Belt idlers in a robot's drives each turn on two 6000 ball bearings, clamped on a fixed M10 bolt. This part keeps the inner rings apart.

- The outer rings seat against shoulders 9 mm apart. The inner rings must be held at the same distance, or the clamping will load the balls.
- It slides over the M10 bolt.
- It may touch only the inner rings, whose faces reach to 15 mm diameter. The idler turns round it with a 22 mm bore.
- The bolt clamps the stack with 18 kN, and the belt's pull bends it with up to 13 N m.
- It does not turn, and it is sealed in between the bearings.
- 3000 a year.

Clamping force on a very small ring is the problem here. The outside can be 14.5 mm at most if it is to stay on the inner rings, and the bore is 10.1 mm for the bolt. With 0.3 mm chamfers, the smaller end face is left with about 62 mm². The bolt's 18 kN puts 290 MPa on it, and the belt's 13 N m adds about 76 MPa on one side.

Mild steel would yield at 235 MPa, and the spacer would shorten until the bolt lost its tension. I use C45, which as drawn bar yields at about 500 MPa.

It is turned from bar and faced to 9 mm, the one size that has to be held closely. One end of the bore is chamfered so that it finds the bolt. Blackening adds no thickness that matters.

The part in FreeCAD (millimetres):

```python
"""Bearing spacer."""

import FreeCAD as App
import Part
from FreeCAD import Vector

IDLER_W = 27
BEARING_W = 8
SHIM_T = 1
SPACER_D = 14.5
SEAT_DEPTH = BEARING_W + SHIM_T


def turned(*profile):
    """Revolves (radius, z) corners about z."""
    points = [Vector(u, 0, v) for u, v in profile]
    face = Part.Face(Part.makePolygon(points + points[:1]))
    return face.revolve(Vector(0, 0, 0), Vector(0, 0, 1), 360)


r, length = SPACER_D / 2, IDLER_W - 2 * SEAT_DEPTH
sleeve = turned((5.05, 0), (r - 0.3, 0), (r, 0.3), (r, length - 0.3), (r - 0.3, length), (5.35, length), (5.05, length - 0.3))

result = sleeve
Part.show(result)
```
